We need a hood over the right wheel well of a robot vacuum, to keep dirt from the wheel out of the body.

Coordinates are x outward from the centre line, y rearward, z up from the floor. The well's wall ends at z 28; its outline runs through (93.6, −84), (120.4, −84), (120.4, −70), (150, −70), (154.4, −63), (154.4, 33) and (93.6, 33). Screw posts stand at (88, −62), (128.5, −76) and (159, 14).

The tyre, 70 across, fills x 118 to 138 about y −7, z 35. Its arm swings on a 4 mm pin along x at y −73, z 28, whose lower half-bearings are in the chassis at x 92.6 and 121.4. At x 111, y 13 the raised arm's top is at z 57 and must stop there; the wheel carries 22 N. An arm spring, 7 across, runs at x 102.8, z 76.5. Its rear end hooks on a chassis post at y 25 to 30, which rises to z 80.7; the roof must keep the hook on.

A limit switch hangs at (113.4, −49), top at z 78.2, on two 2 mm holes 6.5 apart. Wheel leads leave through a 16 mm grommet. A cliff sensor stands in the well at (140, −59.5), and its lead leaves forward at z 32.5. The deck above lies at z 84, or 78 beyond radius 157.

The spring and the deck set the roof's shape. Inboard of x = 124 it rises to 83 mm, so its inside at 81 mm clears the spring by 1 mm and the spring's post by 0.3 mm, too little for the 0.7 mm hook to slip off. Outboard it steps down to 74.5 mm under the lower deck, which still leaves 2.5 mm over the tyre.

The hood is injection moulded in PC-ABS with 2 mm walls and rounded edges, and stands on the well's wall. Three ears, 3 mm thick, take its screws. Two blocks at its foot hold the upper halves of the pivot bores, so fitting the hood also locks the arm's pin in place.

A ribbed post hangs from the roof to the raised arm. It stands 86 mm from the pivot and the wheel 66 mm, so it takes at most 22 × 66 / 86 = 17 N. A rib from it to the rear wall stiffens it.

Two stepped pins carry the switch. The grommet's 16 mm hole is in the low roof, and a notch in the foot lets a sensor lead out. All of this draws up or down, so no slides are needed.

The part in build123d (millimetres):

```python
"""Right wheel hood. It is built with x outward, then mirrored, so the finished part lies at negative x."""

import math
from build123d import *

FLOOR = 3.0
THIN = 2.0
DRAFT = 0.6
SHUT_OFF = 4
COVE = 0.9  # the radius of inside corners
GLUED = 0.03
CLEAR_D = 3.2
RADIUS = 175
WHEEL_Y = -7
WHEEL_R = 35
ARM_X = 97
ARM_W = 20
ARM_PIVOT = (-66, -7)
ARM_EAR = (20, 17)
WHEEL_TRAIN = [(0.6, 13, 52), (0.6, 13, 52), (0.8, 12, 48)]  # module, pinion, wheel, from the motor on
WHEEL_TRAIN_ANGLES = [180, 102, 182]  # where each pinion lies from its wheel
WELL_TOP, WELL_REAR, HOOD_LOW, HOOD_HIGH = WHEEL_R + ARM_PIVOT[1], 33, 74.5, 83
HOOD_SCREWS, HOOD_STEP_X, HOOD_SIDE_X, HOOD_CABLE = [(88, -62), (128.5, -76), (159, 14)], 124, 154.4, (139, -54)
GROMMET_HOLE = 16
DROP_SWITCH = (113.4, -49)
DROP_SWITCH_Z = 72.4
CLIFFS = [(34, -149, 13), (93, -121, 37), (140, -59.5, 0)]
CLIFF_SEAT = 19


def polar(r, angle, about=(0, 0)):
    return about[0] + r * math.cos(math.radians(angle)), about[1] + r * math.sin(math.radians(angle))


def outline(*corners):
    """A polygon; a third number rounds that corner, with an arc below RADIUS and a parabola from there on."""
    if sum(a[0] * b[1] - a[1] * b[0] for a, b in zip(corners, corners[1:] + corners[:1])) < 0:
        corners = corners[::-1]
    points, runs = [Vector(c[0], c[1]) for c in corners], []
    for k, corner in enumerate(corners):
        here = points[k]
        back, on = (points[k - 1] - here).normalized(), (points[(k + 1) % len(points)] - here).normalized()
        if len(corner) > 2 and corner[2]:
            half = math.radians(back.get_angle(on)) / 2
            leg, sag = corner[2] / math.tan(half), corner[2] / math.sin(half) - corner[2]
            runs.append([here + back * leg, here + (back + on).normalized() * sag * (corner[2] < RADIUS), here + on * leg])
        else:
            runs.append([here])
    edges = []
    for corner, run, following in zip(corners, runs, runs[1:] + runs[:1]):
        if len(run) > 1:
            edges.append(Edge.make_three_point_arc(*run) if corner[2] < RADIUS else Edge.make_bezier(*run))
        if (following[0] - run[-1]).length > 1e-6:
            edges.append(Edge.make_line(run[-1], following[0]))
    return upward(Face(Wire(edges)))


def upward(face):
    return face if face.normal_at().Z > 0 else -face


def disc(d, at=(0, 0)):
    return Face(Wire.make_circle(d / 2, Plane((at[0], at[1], 0))))


def discs(d, points):
    return [disc(d, p) for p in points]


def slab(x0, x1, y0, y1, r=0):
    return outline((x0, y0, r), (x1, y0, r), (x1, y1, r), (x0, y1, r))


def tile(w, h, r=0, at=(0, 0), turn=0):
    return Pos(at[0], at[1]) * Rot(0, 0, turn) * slab(-w / 2, w / 2, -h / 2, h / 2, r)


def hull(*circles):
    """The outline of a band round circles (centre, radius), given anticlockwise."""
    ways = []
    for (a, ra), (b, rb) in zip(circles, circles[1:] + circles[:1]):
        ways.append(math.degrees(math.atan2(b[1] - a[1], b[0] - a[0]) - math.acos((ra - rb) / math.dist(a, b))))
    edges = []
    for k, (centre, r) in enumerate(circles):
        start, end = ways[k - 1], ways[k - 1] + (ways[k] - ways[k - 1]) % 360
        after, r_after = circles[(k + 1) % len(circles)]
        edges.append(Edge.make_three_point_arc(*[polar(r, a, centre) for a in (start, (start + end) / 2, end)]))
        edges.append(Edge.make_line(polar(r, end, centre), polar(r_after, end, after)))
    return upward(Face(Wire(edges)))


def grown(face, by):
    return upward(Face(face.outer_wire().offset_2d(by, kind=Kind.INTERSECTION)))


def drafted(face, z0, z1, draft=DRAFT, on=Plane.XY):
    """The face drawn from z0 to z1, narrowing on the way."""
    rise = Vector(0, 0, abs(z1 - z0))
    solid = Solid.extrude_taper(face, rise, draft) if draft else Solid.extrude(face, rise)
    return on * Pos(0, 0, z0) * (solid if z1 > z0 else solid.mirror(Plane.XY))


def inside_corners(part):
    """The edges along which two faces of the part meet in a sharp inside corner."""
    def sharp(pair):
        (first, edge), (second, _) = pair
        return first.normal_at(edge @ 0.5).cross(second.normal_at(edge @ 0.5)).dot(edge % 0.5) < -0.5

    meeting = {}
    for face in part.faces():
        for edge in face.edges():
            meeting.setdefault(edge, []).append((face, edge))
    return ShapeList(edge for edge, pair in meeting.items() if len(pair) == 2 and sharp(pair))


def coves(builder, longer=0):
    """Rounds the inside corners that the last feature has made."""
    new = builder.edges(Select.LAST)
    fillet([edge for edge in inside_corners(builder.part) if edge in new and edge.length > longer], COVE)


def pad(faces, z0, z1, draft=DRAFT, on=Plane.XY, mode=Mode.ADD):
    add([drafted(face, z0, z1, draft, on) for face in (faces if isinstance(faces, list) else [faces])], mode=mode)


def pocket(faces, z0, z1, draft=DRAFT, on=Plane.XY):
    pad(faces, z0, z1, draft, on, Mode.SUBTRACT)


def holes(d, points, z0, z1, on=Plane.XY):
    pocket(discs(d, points), z0, z1, 0, on)


def axles(train, angles):
    """The axles of a train, from its output at the origin back to the motor."""
    places = [(0, 0)]
    for (module, pinion, wheel), angle in zip(train[::-1], angles[::-1]):
        places.append(polar(module * (pinion + wheel) / 2, angle, places[-1]))
    return places


WHEEL_AXLES = axles(WHEEL_TRAIN, WHEEL_TRAIN_ANGLES)
PIVOT_Y = WHEEL_Y + ARM_PIVOT[0]


def well_plan(side=1):
    corners = [(93.6, -84, 3.5), (120.4, -84, 3.5), (120.4, -70, 1), (150, -70, 4), (HOOD_SIDE_X, -63, 4), (HOOD_SIDE_X, WELL_REAR, 4), (93.6, WELL_REAR, 3.5)]
    return outline(*[(side * x, y, r) for x, y, r in corners])


def arm_plan(inset=0.0):
    axle, _, first, motor = WHEEL_AXLES
    return hull(*[(centre, r - inset) for centre, r in ((axle, 23.2), (ARM_EAR, 4.5), (first, 19.4), (motor, 14.5), (ARM_PIVOT, 7))])


def hood_notch(side=1):
    """The side cliff sensor's lead leaves the hood here."""
    return drafted(tile(4.8, 7, 0, (side * CLIFFS[2][0], CLIFFS[2][1] - 8)), WELL_TOP, CLIFF_SEAT + 16, SHUT_OFF)


def make_wheel_hood():
    def body(inset):
        plan, step = grown(well_plan(), -inset) if inset else well_plan(), HOOD_STEP_X - inset
        low, high = HOOD_LOW - inset, HOOD_HIGH - inset
        section = outline((80, 0), (170, 0), (170, low), (step + 0.1, low, THIN / 2 + inset), (step, high, 1.5 * THIN - inset), (80, high))
        solid = (drafted(plan, WELL_TOP, HOOD_HIGH + 1) & drafted(section, -50, 100, 0, Plane.XZ)).solid()
        walls = solid.faces().filter_by(lambda face: face.center().Z < low - 1)
        return solid.fillet(COVE - 0.1 + THIN - inset, [edge for edge in walls.edges() if edge.center().Z > low - 1])

    roof, back = HOOD_HIGH - THIN, (arm_plan() & tile(2, 80, 0, (ARM_EAR[0], 0))).bounding_box().max.Y
    with BuildPart() as hood:
        add(body(0))
        pad([hull((p, 4.2), (q, 4.2)) for p, q in zip(HOOD_SCREWS, [(96, -62), (122, -68), (151, 14)])], WELL_TOP, WELL_TOP + FLOOR)
        pad([tile(5, 9, 1, (x, PIVOT_Y)) for x in (ARM_X - 4.4, ARM_X + ARM_W + 4.4)], WELL_TOP, WELL_TOP + 4.2)
        add(body(THIN), mode=Mode.SUBTRACT)
        pad(tile(7, 2.4, 0, (ARM_X + 14, WHEEL_Y + ARM_EAR[0])), roof, WHEEL_R + back - 0.1)  # the arm stands on this under the robot's weight
        pad(slab(ARM_X + 13.1, ARM_X + 14.9, WHEEL_Y + ARM_EAR[0], 31.6), roof, WHEEL_R + back + 0.6)
        coves(hood, longer=12)
        pins, seat = [(DROP_SWITCH[0] + dx, DROP_SWITCH[1]) for dx in (-3.25, 3.25)], DROP_SWITCH_Z + 5.8
        pad(discs(3.8, pins), roof, seat)
        pad(discs(2 - GLUED, pins), seat, seat - 4.5, 0)
        add(hood_notch(), mode=Mode.SUBTRACT)
        holes(CLEAR_D, HOOD_SCREWS, WELL_TOP, WELL_TOP + FLOOR)
        holes(4.1, [(PIVOT_Y, WELL_TOP)], ARM_X - 5.2, ARM_X + ARM_W + 5.2, Plane.YZ)
        holes(GROMMET_HOLE, [HOOD_CABLE], HOOD_LOW - 3, HOOD_LOW)
    return hood.part


left = make_wheel_hood()
plane = Plane.YZ

with BuildPart() as right:
    add(left)
    mirror(about=plane, mode=Mode.REPLACE)

result = right.part
```
